At each corner of a toy gearbox a block joins an upper and a lower frame and carries a gear's journal. Take the block's centre as datum, with y level along the frames' long side and z upright.

- The frames' near faces are at z = ±4.1. Each has upright 4.9 mm snap holes at y = ±8, 7.8 mm deep, with recesses 6.2 x 0.8 mm at both ends.
- An acetal journal of 4.8 mm runs dry at y = 8, level and square to y. Its gear starts 4.1 mm from the block's middle plane and is 7.8 mm thick.
- At y = -8 a standard snap pin enters parallel to the journal.
- A jammed track loads the journal with up to 66 N.
- Assembly is by hand: first into the lower frame, then the upper frame is pressed on.

80,000 a year.

Nylon is the choice because the journal is acetal, and the two run dry together better than acetal on itself. It is also tough enough for snap pins, so block and pins can be one injection moulding.

Two eyes of 4.9 mm lie 16 mm apart in a body 23.8 x 7.8 x 7.8 mm. From each eye one split pin points up and one down. The four pins fix the block in both frames and keep the journal parallel to them.

Recesses of 0.8 mm and lead-ins of 0.3 mm leave a bearing land of 7.8 - 2 x 1.1 = 5.6 mm. In a jam the mean pressure is 66 / (4.8 x 5.6) = 2.5 MPa. It is nearly ten times higher at the edge, because the gear overhangs: its middle lies 8 mm from the land's, which gives 2.5 x (1 + 6 x 8 / 5.6) = 24 MPa once the journal has bedded in. Moist nylon yields at some 40 MPa, so the eye stands a jam.

Pockets 2.9 mm deep on both faces thin the body to 1 mm side walls. Two slides draw the pins' bores. They also form a third hole between the eyes, parallel to the pins.

The part in CadQuery (millimetres):

```python
"""Pin block, drawn on its side: X is upright in the gearbox, and Z runs along the journal.

Two eyes along Z with a pin to each side of both, and a hole along X between them.
"""

import math
import cadquery as cq

U = 8
GAP = 0.1  # each block stands this far inside its cell
THICK = U - 2 * GAP  # along a hole
HOLE = 4.9
RECESS, RECESS_DEEP = 6.2, 0.8
TUBE = 7  # the wall round a hole
WALL = 1
POCKET_DEEP = 2.9
DRAFT = 0.55
SLOPE = math.tan(math.radians(DRAFT))
TIGHT = 0.09  # interference of the pins' ribs in their holes
LEAD_IN, MOUTH = 0.4, 0.3  # on ends, and on holes
PIN, PIN_BORE, JOURNAL_BORE = 4.8, 3.2, 2.6
LIP, LIP_LONG = 5.5, 0.9  # lips 0.3 proud of the hole, so that they catch
COLLAR, COLLAR_LONG = 6, 1.4
SLIT, SLIT_ROOT, PIN_WINDOW, PIN_RIB = 1, 1.4, 2.2, 2


def turned(points, axis="Z"):
    """A body of revolution from (radius, height) points about Z, or (length, radius) points about X."""
    plane, end = ("XZ", (0, 1)) if axis == "Z" else ("XY", (1, 0))
    return cq.Workplane(plane).polyline(points).close().revolve(360, (0, 0), end)


def pin_hole(long=THICK, slope=1.5 * SLOPE, mouths=(MOUTH, MOUTH)):
    """Standard pin hole, 4.9 with a recess of 6.2 and a lead-in at each end, along Z about the origin. It widens by the slope from its middle."""
    seat, past = long / 2 - RECESS_DEEP, long / 2 + GAP

    def half(mouth):
        r = HOLE / 2 + (seat - mouth) * slope
        return [(r, seat - mouth)] * (mouth > 0) + [(r + mouth, seat), (RECESS / 2 - 2 * slope, seat), (RECESS / 2, past), (0, past)]

    return turned([(r, -z) for r, z in half(mouths[0])[::-1]] + ([(HOLE / 2, 0)] if slope else []) + half(mouths[1]))


def level_hole(long=THICK, inner_mouth=MOUTH):
    """A pin hole along X, straight, as a slide forms it."""
    return pin_hole(long, 0, (inner_mouth, MOUTH)).rotate((0, 0, 0), (0, 1, 0), 90)


def pin_lips(tip):
    """Two lips of the pin's own section, set out from the slit, so that they pass the hole when the halves spring in. Both flanks are ramps."""
    r, out = PIN / 2, (LIP - PIN) / 2
    lip = turned([(tip, 0), (tip, r - out), (tip - LEAD_IN, r), (tip - LIP_LONG, r - out), (tip - LIP_LONG, 0)], "X")
    return lip.translate((0, out, 0)).union(lip.translate((0, -out, 0)))


def pin_end(cells=1, smooth=False):
    """A split pin from x = 0, with half a collar at its root and lips at its tip.

    A friction pin has four ribs that take the play out of the hole, and a window in each cell that lets ribs and lips spring: the lips pass
    with 10 N going in and 8 N coming out. A smooth one is a gear's journal, with a thicker wall and no window.
    """
    tip, crest = cells * U - GAP, (HOLE + TIGHT - PIN_RIB) / 2
    end = turned([(0, 0), (tip, 0), (tip, PIN / 2 - LEAD_IN), (tip - LEAD_IN, PIN / 2), (COLLAR_LONG / 2, PIN / 2), (COLLAR_LONG / 2, COLLAR / 2),
                  (0, COLLAR / 2)], "X")
    end = end.union(pin_lips(tip))
    if not smooth:
        ribs = (
            cq.Workplane("YZ", origin=(SLIT_ROOT + 0.2, 0, 0))
            .polarArray(crest, 45, 360, 4)
            .circle(PIN_RIB / 2)
            .extrude(cells * U - 2 * SLIT_ROOT - 0.6)
        )
        end = end.union(ribs)
    end = end.cut(pin_bore(cells, smooth=smooth))
    slit = (
        cq.Workplane("XY")
        .center(tip, 0)
        .slot2D(2 * (U - GAP - SLIT_ROOT) if smooth else U, SLIT)
        .extrude(U, both=True)
    )
    end = end.cut(slit)
    if not smooth:
        windows = (
            cq.Workplane("XY")
            .pushPoints([((k + 0.5) * U - GAP, 0) for k in range(cells)])
            .box(U - 2 * SLIT_ROOT - 0.4, PIN_WINDOW, 2 * U)
            .edges("|Z")
            .fillet(0.5)
        )
        end = end.cut(windows)
    return end


def pin_bore(cells=1, past=0, smooth=False):
    start, tip, r = COLLAR_LONG / 2 + 0.3, cells * U + past, (JOURNAL_BORE if smooth else PIN_BORE) / 2
    return turned([(start, 0), (tip, 0), (tip, r + past * SLOPE), (start, r - (cells * U - start) * SLOPE)], "X")


top = cq.Workplane("XY", origin=(0, 0, THICK / 2))
pockets = (
    top.rect(THICK - 2 * WALL, 2 * U)
    .extrude(-POCKET_DEEP)
    .cut(top.pushPoints([(0, -U), (0, U)]).circle(TUBE / 2).extrude(-POCKET_DEEP))
    .cut(top.rect(U, TUBE).extrude(-POCKET_DEEP))
)
block = (
    cq.Workplane("XY")
    .slot2D(2 * U + THICK, THICK, 90)
    .extrude(THICK / 2, taper=DRAFT)
    .cut(pockets)
    .mirror("XY", union=True)
)

pin = pin_end().union(cq.Workplane("YZ").circle(COLLAR / 2).extrude(-1.2)).translate((U / 2, 0, 0))
for y in (U, -U):
    for way in (0, 180):
        block = block.union(pin.rotate((0, 0, 0), (0, 0, 1), way).translate((0, y, 0)))

for y in (U, -U):
    block = block.cut(pin_hole().translate((0, y, 0)))
block = block.cut(level_hole())

result = block
```
